- Presses a toothed belt into a grooved jaw, so that a carriage follows the belt without play. Four a machine, 240 a year.
- Belt: 3 mm pitch, 9 wide, standing on edge, 1.18 from tooth root to back. Pull up to 81 N, in both directions.
- Jaw: 24 long, with two M3 threads at mid-length, one above and one below the belt, 12.5 apart and centred on it.
- Room along the belt: 25.9 between two guide blocks.
- Room in height: from 9.6 below the belt's middle to 9.3 above it.
- Room behind the belt: 10.2 to a guide rail, including screw heads 3 high.
- The belt is laid in while the upper screw is out.

The jaw's grooves take the 81 N; this piece only has to keep the teeth in them. A plain rectangular block is enough, so it is sawn from 5 mm 6061 flat bar and drilled, with no milled form.

It is 23 mm long, which leaves about 1.4 mm to the guide block at each end. Eighteen millimetres of height puts both 3.4 mm screw holes beyond the belt's edges, so the belt isn't pierced.

Squeezing the belt by 0.2 mm of its 1.18 is 17%. With rubber of about 10 MPa over 23 x 9 mm that takes some 350 N, and the teeth may push outward with 50 N more. Each half then carries 200 N at about 6 mm from the screws. Across the drilled section that is roughly 26 MPa, about a tenth of what 6061-T6 bears, and the ends give by some 0.003 mm, so 5 mm stays flat. With the screw heads it takes 8 mm of the 10.2 behind the belt.

The face is smooth and has no stop step. The screws squeeze the belt by about 0.2 mm, and that takes out the play. Only the fitter stops them there: at the usual 1.2 N m for M3, the two would press with about 4 kN and crush the belt. So each is turned 0.4 of a turn past first touch, by turns and a little at a time, and threadlocker holds it.

CAD program (CadQuery, mm):

```python
"""Belt backer. Two screws draw it toward the jaw, and it squeezes the belt into the grooves

x runs along the belt from the jaw's middle. y = 0 lies midway between the belt's two runs, so the belt's back is at BELT_R + BELT_BACK.
z = 0 is the seat of the guide rails, BELT_Z below the belt's middle.
"""

import math
import cadquery as cq

BELT_PITCH = 3
BELT_TEETH = 24
BELT_Z = 9.65
BELT_BACK = 0.8
JAW_L = 24
JAW_Z = (0.6, 19)
BACKER_T, BACKER_H, BELT_SQUEEZE, CLAMP_SCREW_Z = 5, 18, 0.2, 6.25  # the two screws lie above and below the belt
BELT_R = BELT_TEETH * BELT_PITCH / (2 * math.pi)
CLEAR = {3: 3.4, 4: 4.5, 5: 5.5, 6: 6.6, 8: 9}


def pair(v):
    return (-v, v)


CLAMP_ZS = [BELT_Z + z for z in pair(CLAMP_SCREW_Z)]
BACKER_FACE = BELT_R + BELT_BACK - BELT_SQUEEZE

backer = (
    cq.Workplane("XY", origin=(0, BACKER_FACE, JAW_Z[0]))
    .box(JAW_L - 1, BACKER_T, BACKER_H, centered=(True, False, False))
    .copyWorkplane(cq.Workplane("XZ", origin=(0, BACKER_FACE, 0)))
    .pushPoints([(0, z) for z in CLAMP_ZS])
    .hole(CLEAR[3], BACKER_T)
)

result = backer
```
